We need the front plate of an air-driven acid pump. Four tie rods pull it against a soft PTFE head, and it must spread their load without bowing.

Datum: pump axis, y up.
- Head: flat face 144 mm across, with a spigot 99.8 mm in diameter and 3 mm long. A 6 x 16 dowel, 35 mm below the axis, enters 8 mm beyond the spigot's end and stops the head turning.
- Rods: 9.525 mm in diameter at x ±60, y ±60, each pulling 2.75 kN.
- Foot: its upright leg is 142 mm wide and 3.04 mm thick, with its top 46 mm below the axis. The two lower rods pass through it. Its outside must lie level with yours, so that all four rods seat alike.
- Tray floor: 84 mm below the axis. Stay clear of it.

Acid fumes and drips reach the plate. 300 a year.

The plate has to be stiff, flat and accurate on one face, so I mill it from 6061-T6 plate and coat it against acid.

It is 16 mm thick. A rod pulls 12.9 mm outside the head's edge. Across a corner about 65 mm wide, and only 13 mm thick where the foot is let in, that gives 2,750 x 12.9 / (65 x 13² / 6) = 19 MPa. This is low for the alloy, but flatness depends on stiffness, and the plate bends most across its middle. There two rods pull 60 mm from the centre line, and the head, if it bears evenly, pushes back 30.6 mm from it. The moment is 5,500 x 29.4 = 162,000 N mm. On a section 148 mm wide, taken as 13 mm thick throughout, that gives 162,000 / (148 x 13² / 6) = 39 MPa, still low. If the moment were as great all the way out, the plate would bow by 162,000 x 72² / (2 x 69,000 x 148 x 13³ / 12) = 0.22 mm from the head's centre to its edge. It falls off toward the rods, so the bow is smaller and the plate stays nearly flat on the PTFE.

The 100 mm recess, 3 mm deep, centres the head. The dowel hole is blind, so no drip path opens through the plate. The foot's pocket is 3.04 mm deep, which brings the leg level with the outer face. It has 0.5 mm of play round the leg and 5.5 mm corners for an ordinary cutter.

Rod holes are 10 mm. The lower edge ends 80 mm below the axis, 4 mm above the tray.

The part in build123d (millimetres):

```python
"""End plate."""

from build123d import *

AXIS_Z, PLATE_W, ROD_PITCH, ROD_HOLE = 84, 148, 120, 10
END_T, END_CHAMFER, END_LIFT = 16, 13, 4
SPIGOT_D = 100
SPIGOT_L = 3
DOWEL = (0, -35)
DOWEL_HOLE = (6.3, 8.2)
RODS = [(a * ROD_PITCH / 2, b * ROD_PITCH / 2) for b in (1, -1) for a in (-1, 1)]
FOOT_T = 3.04
LEG_W = 142
LEG_H = 38
LEG_R = 5
LEG_PLAY = 0.5
UP = (Align.CENTER, Align.CENTER, Align.MIN)
CUT = Mode.SUBTRACT


def disc(d, z0, z1, mode=Mode.ADD):
    with Locations((0, 0, z0)):
        Cylinder(d / 2, z1 - z0, align=UP, mode=mode)


def bore(d, z0, z1):
    disc(d, z0, z1, CUT)


def drilled(d, depth):
    """A blind hole toward -z, with the drill's point."""
    bore(d, -depth, 0)
    with Locations((0, 0, -depth - 0.3 * d)):
        Cone(0, d / 2, 0.3 * d, align=UP, mode=CUT)


with BuildPart() as plate:
    with BuildSketch() as outline:
        with Locations((0, PLATE_W / 2)):
            Rectangle(PLATE_W, PLATE_W / 2 + AXIS_Z - END_LIFT, align=(Align.CENTER, Align.MAX))
        chamfer(outline.vertices().group_by(Axis.Y)[-1], END_CHAMFER)
    extrude(amount=END_T)
    bore(SPIGOT_D, END_T - SPIGOT_L, END_T)
    with Locations((*DOWEL, END_T - SPIGOT_L)):
        drilled(*DOWEL_HOLE)
    with BuildSketch():  # pocket for the foot's leg
        with Locations((0, -AXIS_Z)):
            RectangleRounded(LEG_W + 2 * LEG_PLAY, 2 * (LEG_H + LEG_PLAY), LEG_R + LEG_PLAY)
    extrude(amount=FOOT_T, mode=CUT)
    with Locations(*RODS):
        bore(ROD_HOLE, 0, END_T)

result = plate.part
```
